Inside each knuckle of a prosthetic hand a torsion spring needs something to sit on. Take Y along the spring's axis, mm.

- The coil has a 13.9 bore that shrinks to about 13.4 as it winds up, and lies between Y -4.7 and 4.5.
- On the plus side a steel arm, from Y 4.5 to 5.7, has a 3.0 square hole on the axis. That is the only support.
- The surrounding window ends at Y -5.8, is 8.5 in radius, and has 2 mm round corners at that end.

The part goes in from the minus side, through the coil, before arm and spring enter the window, and must then keep the coil from wandering out that way. The spring gives up to 118 N mm. One leg bears 6.9 mm along and is pushed with 17 N, the other bears 21 mm from the axis and is pushed with 5.6 N. These pushes then lie 32° apart, so some 22 N presses sideways. It gets wet and isn't oiled. 400 a year, and light.

The load is only 22 N, from 118 / 6.9 = 17 N at one leg and 118 / 21 = 5.6 N at the other, 32° apart, and the coil rubs on the part without oil, so black PA12 will do. It is sintered, which needs no mould for 400 pieces.

A drum of 13 mm passes through the coil even when that is wound tight. At the far end a flange of 14.8 mm, 0.8 mm thick, overlaps the 13.9 mm bore by 0.45 mm a side and keeps the coil in. It ends at Y -5.6, and a 0.5 mm bevel clears the window's round corners. At the other end a square spigot of 2.8 mm goes into the 3.0 mm hole. The 0.1 mm a side is for adhesive, and the square keeps the drum from turning.

The drum is hollow from the flange side, with a 0.8 mm wall and a 1.2 mm end behind the spigot. That saves mass, and the open end lets powder and water out.

CAD program (FreeCAD, mm):

```python
"""Arbor. Carries the knuckle spring on the track's arm."""

import FreeCAD as App
import Part
from FreeCAD import Vector

WALL = 1.2
LEAD_IN = 0.3
ARM_Y = (4.5, 5.7)
SQUARE = 3
ARBOR_R, ARBOR_END_Y, ARBOR_WALL, ARBOR_FLANGE_R = 6.5, -4.8, 0.8, 7.4
ARBOR_BEVEL = 0.5  # the flange clears the round corners of the bracket's window


def disc(r, y0, y1):
    return Part.makeCylinder(r, y1 - y0, Vector(0, y0, 0), Vector(0, 1, 0))


def wheel(r, y0, y1):
    """A disc from y0 to y1, with a lead-in on both edges."""
    part = disc(r, y0, y1)
    return part.makeChamfer(LEAD_IN, [e for e in part.Edges if isinstance(e.Curve, Part.Circle)])


half = SQUARE / 2 - 0.1
arbor = wheel(ARBOR_R, ARBOR_END_Y - ARBOR_WALL, ARM_Y[0])

square = Part.makeBox(2 * half, ARM_Y[1] - ARM_Y[0], 2 * half, Vector(-half, ARM_Y[0], -half))
square = square.makeChamfer(LEAD_IN, [e for e in square.Edges if e.CenterOfMass.y > ARM_Y[1] - 0.01])

flange = disc(ARBOR_FLANGE_R, ARBOR_END_Y - ARBOR_WALL, ARBOR_END_Y)
flange = flange.makeChamfer(
    ARBOR_BEVEL,
    [e for e in flange.Edges
     if isinstance(e.Curve, Part.Circle) and e.CenterOfMass.y < ARBOR_END_Y - ARBOR_WALL / 2],
)

arbor = arbor.fuse(flange).fuse(square).removeSplitter()
arbor = arbor.cut(disc(ARBOR_R - ARBOR_WALL, ARBOR_END_Y - 1, ARM_Y[0] - WALL))

result = arbor
Part.show(result)
```
